Each caster of our 10 t cart has a fork, and this is the plate at its top, between slewing ring and cheeks. Datum: the swivel axis and the underside of the ring's inner race.

That race has a 143 mm bore, a flat face out to 196, and twelve M10 threads on a 165 circle, the first 15° from straight ahead. The outer race, up to 249, turns past you and starts 4 mm higher. Two cheeks of 20 mm S235 are welded on below; they are 220 apart inside and run from 124 behind the axis to 75 ahead, and their height will suit you. The twin wheels reach up to 33 below the datum, with their axle 100 behind the axis. Stay within 225 mm of the axis.

The wheels push up with as much as 43 kN. The ring wants a flat seat. 100 a year.

The load acts 100 mm behind the axis, outside the screw circle, so it pries the front of the ring open. With 4.3 kN m the worst screw sees about 4 x 4,300 / (12 x 0.165) - 43,000 / 12 = 5.1 kN, which M10 carries easily.

The plate is 25 mm S235, 236 x 280, laser-cut and drilled. It stands 10 mm out beside the cheeks, which gives the weld a land. Welding warps it, so the ring's seat is milled only afterwards, when the fork is one piece and still small enough for the table.

That seat is a ring-shaped recess 2 mm deep. It leaves a centre of 142.9 that locates the race, and ends at 200. The outer race clears the plate by 2 mm.

The underside is 10 mm above the wheels. Screw heads are 10 high, and the rearmost would all but rub the treads, so they sink into 18 mm counterbores 11 deep. That leaves 12 mm of steel under each head.

CAD program (OpenSCAD, mm):

```openscad
// Fork crown. z = 0 is the plate's underside; the brief's datum, where the inner race sits, is at z = 23. +x points ahead.

$fn = 96;

CROWN_X = [-132, 104];
CROWN_W = 280;
CROWN_T = 25;
CROWN_R = 10;
SLEW_BORE = 143;
SLEW_RACE = 196;
SLEW_PCD = 165;
SLEW_SCREWS = 12;
SLEW_SINK = [18, 11];  // diameter, depth
SLEW_PILOT = 2;
PILOT_PLAY = 0.1;
CLEAR = 11;  // M10, ISO 273

CROWN_PILOT_D = SLEW_BORE - PILOT_PLAY;
CROWN_RECESS_D = SLEW_RACE + 4;

eps = 0.01;

module plate() {
    linear_extrude(CROWN_T)
        offset(r = CROWN_R)
            translate([CROWN_X[0] + CROWN_R, -CROWN_W / 2 + CROWN_R])
                square([CROWN_X[1] - CROWN_X[0] - 2 * CROWN_R, CROWN_W - 2 * CROWN_R]);
}

// The ring-shaped recess leaves the pilot standing in the middle.
module race_recess() {
    translate([0, 0, CROWN_T - SLEW_PILOT])
        linear_extrude(SLEW_PILOT + eps)
            difference() {
                circle(d = CROWN_RECESS_D, $fn = 360);
                circle(d = CROWN_PILOT_D, $fn = 360);
            }
}

// Screw hole, its head sunk into the underside.
module screw_hole() {
    translate([0, 0, -eps])
        cylinder(d = CLEAR, h = CROWN_T + 2 * eps);
    translate([0, 0, -eps])
        cylinder(d = SLEW_SINK[0], h = SLEW_SINK[1] + eps);
}

difference() {
    plate();
    race_recess();
    for (k = [0 : SLEW_SCREWS - 1])
        rotate([0, 0, (180 + 360 * k) / SLEW_SCREWS])
            translate([SLEW_PCD / 2, 0, 0])
                screw_hole();
}
```
